- Two of these carry a skid plate under the hull of a pipe crawler, one on each side.
- Datum: the lower edge of the hull's flat side; heights go up from it, depths outward.
- Hull: top face 87 mm up, its edge chamfered 8 mm; one M5 thread, 8 deep, 58 mm up.
- Belly plate: 8 mm thick, below the datum. The skid plate lies against it and has two 6.6 mm holes per clamp, 13 mm out and 28 apart.
- A cover stands 13.5 mm inboard of the hull's side, from 95 mm up.
- An axle carrier's flange ends 30 mm ahead of the M5 thread.
- Load: the skid catches on rubble, 175 N along the hull per clamp.
- Sewage and grit.
- 120 a year.

With a single M5 thread in the hull, the danger is swinging. A 175 N drag on the skid reaches the clamp's foot 66 mm below the screw and makes 11.6 N·m. A hook over the hull's top edge stops that: on a clamp 52 mm long its end bears with about 11.6 / 0.026 = 446 N.

The hook reaches 12 mm inboard, 1.5 short of the cover, and is 24 mm high. Its inner corner has a radius of 8.5, which suits a milling cutter; the hull's chamfer makes room for it to within 0.02 mm.

The body is 26 mm thick, so the M6 threads for the skid sit in the middle of it, 14 deep. The M5 head is sunk below the outer face. The foot ends flush with the belly plate.

The profile is constant along the hull, so the piece is milled on its side from a 6061-T6 block, then anodised against sewage.

CAD program (build123d, mm):

```python
"""Hull clamp. Hooks over the hull's edge and holds the skid plate; x along the hull, y outward from its side."""

from math import radians, tan
from build123d import *

DOWN = (0, 0, -1)
RIGHT = (0, 1, 0)
SIDES = (-1, 1)
CUT = Mode.SUBTRACT
PITCH = {2: 0.4, 2.5: 0.45, 3: 0.5, 4: 0.7, 5: 0.8, 6: 1, 8: 1.25, 12: 1.5, 20: 1.5, 24: 1.5}
CLEARANCE = {2: 2.4, 2.5: 2.9, 3: 3.4, 4: 4.5, 5: 5.5, 6: 6.6, 8: 9}
COUNTERBORE = {2: 4.3, 3: 6, 4: 7.5, 5: 9.5, 6: 11}


def mirrored(*points):
    """Each point, and its twin across the x axis."""
    return [(x, s * y) for x, y in points for s in SIDES]


HULL_HALF = 66
HULL_HIGH = 87
BELLY = 8
CLAMP_X, CLAMP_LONG, CLAMP_THICK, CLAMP_HOOK, CLAMP_TOP, CLAMP_SCREW_HIGH = 68, 52, 26, 12, 111, 58
SKID_SCREWS = mirrored(*[(CLAMP_X + d, HULL_HALF + CLAMP_THICK / 2) for d in (-14, 14)])


def facing(way, *points):
    return [Plane(point, z_dir=way).location for point in points]


def below(points, z):
    return facing(DOWN, *[(x, y, z) for x, y in points])


def polygon(points, plane=Plane.XY):
    return plane * Face(Wire.make_polygon([Vector(*p) for p in points]))


class Cutter(BasePartObject):
    """A round hole through (diameter, depth) points."""

    def __init__(self, *points):
        line = [(0, points[0][1]), *points, (0, points[-1][1])]
        outline = polygon([(d / 2, -z) for k, (d, z) in enumerate(line) if k == 0 or line[k - 1] != (d, z)], Plane.XZ)
        super().__init__(Solid.revolve(outline, 360, Axis.Z), mode=CUT)


def drill_point(d, depth):
    return [(d, depth), (0, depth + d / 2 / tan(radians(59)))]


def tapped(size, depth):
    """A blind thread, with its core hole two pitches deeper."""
    core = round(size - PITCH[size], 2)
    Cutter((size, 0), (size, depth), (core, depth), *drill_point(core, depth + 2 * PITCH[size]))


def counterbored(size, sunk, depth, edge=0):
    Cutter((COUNTERBORE[size] + 2 * edge, 0), (COUNTERBORE[size], edge), (COUNTERBORE[size], sunk), (CLEARANCE[size], sunk), (CLEARANCE[size], depth))


with BuildPart() as clamp:
    with BuildSketch(Plane.YZ) as outline:
        Polygon((0, -BELLY), (CLAMP_THICK, -BELLY), (CLAMP_THICK, CLAMP_TOP - 8), (CLAMP_THICK - 8, CLAMP_TOP), (-CLAMP_HOOK, CLAMP_TOP),
                (-CLAMP_HOOK, HULL_HIGH), (0, HULL_HIGH), align=None)
        fillet([v for v in outline.vertices() if abs(v.X) < 0.1 and v.Y > 0], 8.5)
    extrude(amount=CLAMP_LONG / 2, both=True)
    with Locations(*facing(RIGHT, (0, CLAMP_THICK, CLAMP_SCREW_HIGH))):
        counterbored(5, CLAMP_THICK - 18, CLAMP_THICK)
    with Locations(*below([(x - CLAMP_X, y - HULL_HALF) for x, y in SKID_SCREWS if y > 0], -BELLY)):
        tapped(6, 14)

result = clamp.part
```
